Four of these hold up the top plate of a driverless vehicle's chassis, and everything the vehicle carries stands on that plate. Measured from the top of the 8 mm steel base plate, the underside of the 10 mm aluminium top plate is at 179 mm. The base plate has a 12.4 mm hole at each place. From above, an M10 x 30 countersunk screw comes down flush through the top plate. Each post takes up to 700 N downward and 150 N sideways at its upper end when the vehicle brakes. Sliding covers pass close by, so it should stay within 30 mm diameter. That makes 400 a year.

Sideways stiffness matters more than strength here, because four posts alone keep the load from swaying. A 24 mm bar fixed at its foot bends by 150 × 179³ / (3 × 210,000 × 16,300) = 0.08 mm, at a stress of about 20 MPa. It also leaves 7 mm of wall round an M10 thread.

I turn it from bright S235 bar, which welds well. A 12 mm spigot drops into the base plate's hole and places the post for welding. It is 6 mm long in an 8 mm plate, so nothing stands out underneath. The shoulder above it sets the height of 179 mm.

The screw reaches 20 mm into the post. The thread is 24 mm deep, with the core hole 4.5 mm deeper for the tap. Both ends have 0.5 mm chamfers.

The part in CadQuery (millimetres):

```python
"""Post."""

import cadquery as cq

PITCH = {3: 0.5, 4: 0.7, 5: 0.8, 6: 1, 8: 1.25, 10: 1.5}
LEAD_IN = 0.5
BASE_Z, BASE_T = 21, 8
BASE_TOP = BASE_Z + BASE_T
POST_D = 24
POST_SPIGOT = 12
TOP_Z = 208
POST_L = TOP_Z - BASE_TOP
SPIGOT_L = 6
POST_THREAD = (10, 24)


def blind_thread(body, d, depth, face):
    """A tapped hole on the axis, from the selected face, with its deeper core hole."""
    core = round(d - PITCH[d] + 0.01, 1)
    return (
        body.faces(face).workplane(origin=(0, 0, 0)).hole(d, depth)
        .faces(face).workplane(origin=(0, 0, 0)).hole(core, depth + 3 * PITCH[d])
    )


part = (
    cq.Workplane("XY")
    .circle(POST_D / 2).extrude(POST_L)
    .faces(">Z").chamfer(LEAD_IN)
    .union(cq.Workplane("XY").circle(POST_SPIGOT / 2).extrude(-SPIGOT_L))
    .faces("<Z").chamfer(LEAD_IN)
)
part = blind_thread(part, *POST_THREAD, ">Z")

result = part
```
